Inside a robot's hand, this shaft links a bevel gear at one end with a spur gear at the other and passes 30 N m at 2,280 rpm, 60 N m in an emergency stop, in grease. Measured from the bevel pair's apex, the bevel gear's hub ends at 85 mm, ball bearings of 35 mm bore lie from 85 to 102 and from 244 to 261 mm, and the spur gear follows from 261 to 317 mm; both gears have 35 mm bores, the bevel gear's 0.03 mm smaller because it is shrunk on, with keyways 10 mm wide and 3.3 deep, and nothing may reach nearer the apex than 40 mm. The spur gear must be held endwise without loading the bearings, and 60 shafts are needed a year.

Everything on the shaft has a 35 mm bore, and torque asks for far less: 60 N m gives 7 MPa of shear. So the shaft is a plain bar with no steps, sawn from 42CrMo4 and ground to 35.02 mm over its whole length. The bearings and gears grip on that one diameter, and the gears' hubs butt against the bearings' inner rings. Sharp ends would scrape the bores that are pressed over them, which are up to 0.05 mm smaller than the bar. Both ends therefore have a chamfer of 1 mm at 45 degrees, which narrows them to 33 mm, so that each bore is centred before it grips.

Two closed keyways, 5 mm deep, take 10 x 8 x 32 keys within the hubs. In a stop each key carries 3.4 kN, about 52 MPa on its side.

The length is 275 mm, from 42 to 317 mm. The far end is flush with the spur gear, so the washer under the M12 end screw seats on the shaft. The screw then holds the gear but cannot pull it against the bearings. The thread is 28 mm deep and runs under part of the keyway, with 6.5 mm of steel between them.

The part in OpenSCAD (millimetres):

```openscad
// Cross shaft, along z from its bevel gear's end, which lies 42 mm from the bevel pair's apex.

$fn = 96;
eps = 0.5;

GRIP = 0.02;
KEY = [10, 8, 32];
KEY_SEAT = 5;
GEAR_BEARING = [35, 72, 17];
BEVEL_SEAT_END = 42;
TILT_FLOOR = 245;
SIDE_GEAR_FACE = [16, 56];
CARTRIDGE_FLANGE = 16;
CARTRIDGE_TOP = TILT_FLOOR + CARTRIDGE_FLANGE;
// the end washer seats on it, so that the screw does not load the bearings; its chamfers lead into the bores
CROSS_SHAFT_D = GEAR_BEARING[0] + GRIP;
CROSS_SHAFT_LENGTH = CARTRIDGE_TOP + SIDE_GEAR_FACE[1] - BEVEL_SEAT_END;
CROSS_SHAFT_EDGE = 1;
CROSS_KEYS = [22, CROSS_SHAFT_LENGTH - 26];
END_SCREW = 12;
END_SCREW_DEPTH = 28;

// A round piece along z from 0, with both outside corners chamfered.
module turned(d, length, edge) {
    rotate_extrude()
        polygon([
            [0, 0],
            [d / 2 - edge, 0],
            [d / 2, edge],
            [d / 2, length - edge],
            [d / 2 - edge, length],
            [0, length]
        ]);
}

// Closed keyways for DIN 6885 A keys, on +x.
module key_seats(d, places) {
    for (z = places)
        translate([d / 2 - KEY_SEAT, 0, z])
            rotate([90, 0, 90])
                linear_extrude(KEY_SEAT + 1)
                    hull()
                        for (side = [-1, 1])
                            translate([0, side * (KEY[2] - KEY[0]) / 2])
                                circle(d = KEY[0]);
}

module end_screw() {
    translate([0, 0, CROSS_SHAFT_LENGTH - END_SCREW_DEPTH])
        cylinder(d = END_SCREW, h = END_SCREW_DEPTH + eps);
}

difference() {
    turned(CROSS_SHAFT_D, CROSS_SHAFT_LENGTH, CROSS_SHAFT_EDGE);
    key_seats(GEAR_BEARING[0], CROSS_KEYS);
    end_screw();
}
```
